This part carries power and four PCIe 5.0 lanes from a server bay's sprung contacts to an M.2 SSD, and 5,000 are needed a year. With x from the plug's tip and y from the centre line, in mm, the bay takes an outline of 111.49 x 31.5 and a plug tab 18.4 wide and 6 long, centred at y 4.5 and 1.57 ±0.13 thick; M2.5 carrier screws pass at (9, -13.25), (13, 13.25), (106.4, -13.25) and (107.4, 13.25). A soldered socket has pegs of 0.9 at (23.25, -6.7) and 1.4 at (23.25, 13.3), a post's 3.0 spigot enters at y 3.3 and x 51.5, 63.5, 81.5 or 101.5, clamped with 250 N under a 4 mm screw head, test probes enter at (19.9, -11.9) and (22.44, -11.9), and about 0.5 W of regulator heat must cross to the back at (51.1, -11.1).

Fast lanes need unbroken ground beside them, so this is a four-layer FR4 circuit board, etched, drilled, plated and routed.

The bay fixes outline and thickness. The tab's tip is bevelled on both faces, 0.8 mm long at 20 degrees. That takes off 0.29 mm a face and leaves a 0.99 mm nose to open the sprung contacts. The corners at the tip, the shoulders and the far end are rounded to 0.5 mm.

Pegs, spigot and carrier screws all get 0.1 mm of play a side: holes of 1.1, 1.6, 3.2 and 2.7 mm. Around a 3.2 mm hole the 4 mm screw head bears on 4.5 mm², so 250 N gives 55 MPa, which the laminate carries. The probes get 0.9 mm holes.

Fifteen plated 0.3 mm holes, 3 x 5 at 1 x 0.8 mm pitch, carry the regulator's heat through. Rows of three 0.6 mm perforations at four places let the board break from its panel. The long edges also step in by 0.5 mm at both ends and near the middle.

CAD program (CadQuery, mm):

```python
"""Board."""

from math import radians, tan
import cadquery as cq

LENGTH, WIDTH, THICK = 111.49, 31.5, 1.57
CORNER_R = 0.5
RELIEF, ROUTER_D = 0.5, 2  # the long edges step in at both ends and near the middle
RELIEFS = {-1: [(0, 23.5), (48, 55), (100.5, LENGTH + ROUTER_D)],
           1: [(0, 19.5), (47, 56), (100.5, LENGTH + ROUTER_D)]}
BITE_D, BITE_PITCH, BITES = 0.6, 1, 3  # drilled perforations, where the board is broken from its panel
BREAK_OFFS = [(16.8, WIDTH / 2 - RELIEF), (98.7, WIDTH / 2)]
MOUNT_D = 2.7
MOUNT_Y = 13.25
MOUNTS = [(9, -MOUNT_Y), (13, MOUNT_Y), (106.4, -MOUNT_Y), (107.4, MOUNT_Y)]
TEST_D = 0.9
TEST_X = 19.9
TEST_Y = -11.9
TEST_PITCH = 2.54
TESTS = [(TEST_X + k * TEST_PITCH, TEST_Y) for k in range(2)]
COOLING_AT, COOLING_D, COOLING_PITCH = (51.1, -11.1), 0.3, (1, 0.8)  # plated holes lead the regulator's heat to a bare pad on the back
COOLING_HOLES = [(COOLING_AT[0] + i * COOLING_PITCH[0], COOLING_AT[1] + j * COOLING_PITCH[1])
                 for i in range(-1, 2) for j in range(-2, 3)]
TAB_L, TAB_W, TAB_Y = 6, 18.4, 4.5
BEVEL, BEVEL_ANGLE = 0.8, 20
SSD_X, SSD_Y, SSD_LENGTHS = 21.5, 3.3, (30, 42, 60, 80)
SSD_HOLE_D = 3.2
SSD_HOLES = [(SSD_X + length, SSD_Y) for length in SSD_LENGTHS]
SLOT_FLOOR = -1.75
PEGS = [(-10, 0.9), (10, 1.4)]
PEG_PLAY = 0.2
SOCKET_X = SSD_X - SLOT_FLOOR


def drill(places, d):
    return cq.Workplane("XY").pushPoints(places).circle(d / 2).extrude(THICK)


def board_blank():
    blank = cq.Workplane("XY", origin=(TAB_L, 0, 0)).box(
        LENGTH - TAB_L, WIDTH, THICK, centered=(False, True, False))
    for side, spans in RELIEFS.items():
        for start, end in spans:
            blank = blank.cut(
                cq.Workplane("XY")
                .center((start + end) / 2, side * (WIDTH / 2 - RELIEF + ROUTER_D / 2))
                .slot2D(end - start, ROUTER_D)
                .extrude(THICK))
    blank = blank.union(
        cq.Workplane("XY", origin=(0, TAB_Y, 0)).box(TAB_L, TAB_W, THICK, centered=(False, True, False)))
    blank = (
        blank.edges("|Z")
        .filter(lambda e: e.Center().x < TAB_L + 0.01 or e.Center().x > LENGTH - 0.01)
        .fillet(CORNER_R)  # the tab's tip, the shoulders, the far end
    )
    bites = [(x + (k - (BITES - 1) / 2) * BITE_PITCH, side * y)
             for x, y in BREAK_OFFS for side in RELIEFS for k in range(BITES)]
    return blank.cut(drill(bites, BITE_D))


board = board_blank()
for places, d in ((MOUNTS, MOUNT_D), (SSD_HOLES, SSD_HOLE_D), (TESTS, TEST_D), (COOLING_HOLES, COOLING_D)):
    board = board.cut(drill(places, d))
for y, d in PEGS:
    board = board.cut(drill([(SOCKET_X, SSD_Y + y)], d + PEG_PLAY))

# The tab is bevelled on both faces, to open the bay's contacts.
drop = BEVEL * tan(radians(BEVEL_ANGLE))
for points in ([(0, 0), (BEVEL, 0), (0, drop)],
               [(0, THICK), (0, THICK - drop), (BEVEL, THICK)]):
    board = board.cut(cq.Workplane("XZ").polyline(points).close().extrude(WIDTH / 2, both=True))

result = board
```
